- Takes 4000 A from a breaker pole's flexible braids out to its rear terminal; one per pole, 12,000 a year.
- Datum: front face of an insulating partition, on the axis of its 56.4 hole. The partition is 6 thick.
- Braids: eleven, 7.4 wide, over a width of 92.4. They come up from below and are welded on. Their ends, 18 deep, are stepped: the rear half ends 30 below the axis, the front half 20 below.
- Behind the partition a current sensor, bore 56.3, surrounds the conductor. The terminal bolts on 39 behind the datum, with three M8 screws at 19 pitch that enter 14.2.
- Two M6 screws come through the partition, 38 to each side, and enter 10.3.
- Room in front: 20 deep, between ribs 92.9 apart. Moving contacts pass beyond.
- At 105 kA peak the terminal is pushed sideways with 2.4 kN, 66.5 behind the datum, plus 58 N m.

The current gathers from a wide row of braids into a round stud. Forging block and stud in one piece of copper avoids a joint that would heat up. Its 3° draft lets it leave the die; shoulder, stud, threads and step are then machined. The ribs leave only 0.2 to each side, closer than a forging holds, so the block's sides are milled too wherever they are over 92.5 wide.

- **Block:** 92.5 wide and 18 thick, about 1640 mm² where the braids end, or 2.4 A/mm².
- **Step:** the lower edge is a half lap, the counterpart of the braids' ends. Each braid gets about 10 × 7.4 + 18 × 7.4 = 207 mm² of weld face.
- **Stud:** 56 across, it fills the sensor's bore but for 0.3. At its root the fault gives 2.4 kN × 66.5 mm + 58 N m = 218 N m, only 13 MPa.
- **Threads:** M8, 17 deep, and M6, 12 deep, so no screw bottoms.

Silver plating comes before the braids are welded on, because they would soak up the liquid.

CAD program (OpenSCAD, mm):

```openscad
// Lower conductor. The brief's datum lies at x = 0, y = 170, z = 105; y runs to the rear and z up.

$fn = 96;
eps = 0.01;

GAP = 0.2;
FORGE_DRAFT = 3;
POLE_REAR = 209;
PARTITION = 170;
LOWER_Z = 105;
TERMINAL_SCREWS = [-19, 0, 19];
STUD_D = 56;
STUD_THREAD = 17;
LOWER_SCREWS = [for (s = [-1, 1]) [s * 38, LOWER_Z]];
LOWER_THREAD = 12;
FINGER_T = 7.5;
FINGER_PITCH = 7.7;
COMB_T = 3.8;
FINGERS = [for (k = [-5:5]) FINGER_PITCH * k + (abs(k) > 1 ? sign(k) * (COMB_T + GAP) : 0)];  // middles of the moving contact fingers, one to each braid: four, three and four, with a wider gap between
PACK_HALF = FINGERS[len(FINGERS) - 1] + FINGER_T / 2;
LOWER_BLOCK = [152, PARTITION, 72, 135];
BLOCK_CORNER = 4;
BLOCK_FILLET = 2;
BRAID_END = 18;
BRAID_LAP = 10;
BRAID_SEAT = [PARTITION - GAP - BRAID_END, 75];

face = LOWER_BLOCK[0];
back = LOWER_BLOCK[1];
low = LOWER_BLOCK[2];
high = LOWER_BLOCK[3];

// Draws in x and z at y; heights run towards the front.
module front(y = 0) {
    translate([0, y, 0]) rotate([90, 0, 0]) children();
}

module holes(y, d, centres, depth) {
    front(y)
        for (c = centres)
            translate([c[0], c[1], -eps]) cylinder(d = d, h = depth + eps);
}

// One corner of the block: a drafted post with a rounded front edge.
module block_corner() {
    depth = back - face;
    arc_z = depth - BLOCK_FILLET;
    arc_r = BLOCK_CORNER - arc_z * tan(FORGE_DRAFT) - BLOCK_FILLET / cos(FORGE_DRAFT);
    steps = 16;
    rotate_extrude()
        polygon(concat(
            [[0, 0], [BLOCK_CORNER, 0]],
            [for (i = [0:steps])
                let (a = FORGE_DRAFT + (90 - FORGE_DRAFT) * i / steps)
                [arc_r + BLOCK_FILLET * cos(a), arc_z + BLOCK_FILLET * sin(a)]],
            [[0, depth]]
        ));
}

module lower_block() {
    front(back)
        hull()
            for (x = [-PACK_HALF + BLOCK_CORNER, PACK_HALF - BLOCK_CORNER],
                 z = [low + BLOCK_CORNER, high - BLOCK_CORNER])
                translate([x, z, 0]) block_corner();
}

// The step on which the braids' ends are welded to the lower conductor.
module braid_seat() {
    foot = [BRAID_SEAT[0] + BRAID_END / 2, BRAID_SEAT[1]];
    head = foot + [0, BRAID_LAP];
    rotate([90, 0, 90])
        linear_extrude(height = 2 * (PACK_HALF + 1), center = true)
            polygon([
                [back + eps, low - eps],
                [back + eps, foot[1]],
                foot,
                head,
                [face - eps, head[1]],
                [face - eps, low - eps]
            ]);
}

difference() {
    union() {
        difference() {
            lower_block();
            braid_seat();
        }
        front(POLE_REAR)
            translate([0, LOWER_Z, 0])
                cylinder(d = STUD_D, h = POLE_REAR - PARTITION + eps);
    }
    holes(POLE_REAR, 8, [for (z = TERMINAL_SCREWS) [0, LOWER_Z + z]], STUD_THREAD);  // M8
    holes(PARTITION, 6, LOWER_SCREWS, LOWER_THREAD);  // M6
}
```
